In the hips, ankles and waist of a walking robot, one body holds a 100:1 strain wave drive together and passes its torque, 335 N m at the peak, to a clamp ring that meets it 11 mm from the output face with twelve M4 screws on an 87 mm circle. Measured from that output face, it locates an 80 mm crossed roller bearing from 9.5 to 22.5 mm, a circular spline 85 mm across and 10 mm wide from 48.3 mm (sixteen M4 screws on 75 mm), an 85 mm stator from 73.5 to 86.5 mm and an end cap from 93 to 100 mm (four radial M3 countersunk screws at 95.6 mm), while a 63.5 mm flexspline turns between bearing and spline. A 7 mm cable with its plug on leaves beside the cap in an 11 mm square grommet, a 3 mm proximity sensor looks at a 59 mm washer at 24.7 mm, and fourteen are needed a year.

Everything here is round and on one axis, so the housing is turned, from 7075-T6 because it is full of small loaded threads.

The bore steps from 80 mm for the bearing to 67 mm, which clears the flexspline by 1.75 mm, and out to 85 mm for spline and stator. The step between 67 and 85 mm takes the sixteen M4 threads: 16 × 7 kN × 0.1 × 0.0375 m passes 420 N m by friction. At the cap the bore opens to 86 mm, so the stator slides past that seat.

The bearing stands out of the front and centres the clamp ring. Its seat is 0.12 mm shallow, so that the screws nip the bearing. An outside of 94 mm leaves 1.5 mm of metal beyond the threads on the 87 mm circle.

The cable's notch, 11 mm wide, is open at the end, so the plug need not come off. A radial hole and a shallow groove take the sensor and its lead.

CAD program (CadQuery, mm):

```python
"""Leg drive housing."""

import cadquery as cq

LEAD = 0.5  # lead-in chamfer of bores, spigots and seats
NIP = 0.12  # an output bearing's seats are this much shallower than its nominal width, so that the screws clamp the narrowest ring, 0.1 under, too

# The z axis runs inward from the output hub's face
D = 94  # housing
ROLLER_D = 80  # crossed roller bearing's outside
SPLINE_D = 85  # circular spline's outside
WEB = 67  # housing's bore round the cup
GROMMET = 11

Z_FACE = 11  # of the housing: the bearing stands out of it, and centres the ring
Z_WASHER = 22.5
Z_SPLINE = 48.3
Z_CAP = 93
LENGTH = 100
Z_LEAD = LENGTH - GROMMET / 2
Z_SENSOR = Z_WASHER + 2.2  # 0.5 clear of the flexspline

SCREW, PITCH = 4, 0.7  # of ring and circular spline
SENSOR_D, SENSOR_GROOVE = 3, (2.5, 1.6)  # homing sensor; width and depth of the groove for its lead


def tap(body, pcd, count, z, depth, way):
    """Blind tapped holes, with the tap drill's run-out under the thread."""
    for d, deep in ((SCREW, depth), (SCREW - PITCH, depth + 2 * PITCH)):
        holes = (
            cq.Workplane("XY", origin=(0, 0, z))
            .polarArray(pcd / 2, 180 / count, 360, count)
            .circle(d / 2)
            .extrude(way * deep)
        )
        body = body.cut(holes)
    return body


r, seat, cap_seat = D / 2, SPLINE_D / 2, (SPLINE_D + 1) / 2
housing = (
    cq.Workplane("XZ")
    .polyline([
        (r - LEAD, LENGTH),
        (r, LENGTH - LEAD),
        (r, Z_FACE + LEAD),
        (r - LEAD, Z_FACE),
        (ROLLER_D / 2 + LEAD, Z_FACE),
        (ROLLER_D / 2, Z_FACE + LEAD),
        (ROLLER_D / 2, Z_WASHER - NIP),
        (WEB / 2, Z_WASHER - NIP),
        (WEB / 2, Z_SPLINE),
        (seat, Z_SPLINE),
        (seat, Z_CAP),
        (cap_seat, Z_CAP),
        (cap_seat, LENGTH - LEAD),
        (cap_seat + LEAD, LENGTH),
    ])
    .close()
    .revolve(360, (0, 0), (0, 1))
)

# Screws of the bearing ring and of the circular spline
housing = tap(housing, 87, 12, Z_FACE, 6.5 + 1.6 * PITCH, 1)
housing = tap(housing, 75, 16, Z_SPLINE, 6 + 1.6 * PITCH, -1)

# Countersunk screws between housing and cap
x, z = D / 2 - 0.2, Z_CAP + 2.6
cap_screw = (
    cq.Workplane("XZ")
    .polyline([(x + 1, z), (x + 1, z + 4.36), (x - 1.66, z + 1.7), (x - 4.3, z + 1.7), (x - 4.3, z)])
    .close()
    .revolve(360, (0, z), (1, z))
)
for angle in (45, 135, 225, 315):
    housing = housing.cut(cap_screw.rotate((0, 0, 0), (0, 0, 1), angle))

# Notch where the drive's cable leaves
notch = cq.Workplane("XY").box(D - seat + 2, GROMMET, GROMMET, centered=(False, True, False))
housing = housing.cut(notch.translate((-D, 0, LENGTH - GROMMET)))

# Homing sensor and the groove for its lead
sensor = (
    cq.Workplane("YZ", origin=(-D / 2 - 1, 0, Z_SENSOR))
    .circle((SENSOR_D + 0.1) / 2)
    .extrude((D - WEB) / 2 + 2)
)
wide, deep = SENSOR_GROOVE
groove = (
    cq.Workplane("YZ", origin=(deep - D / 2, 0, (Z_SENSOR - 1 + Z_LEAD) / 2))
    .rect(wide, Z_LEAD - Z_SENSOR + 1)
    .extrude(-deep - 1)
    .edges("|X")
    .fillet(1.2)
)
housing = housing.cut(sensor).cut(groove)

result = housing
```
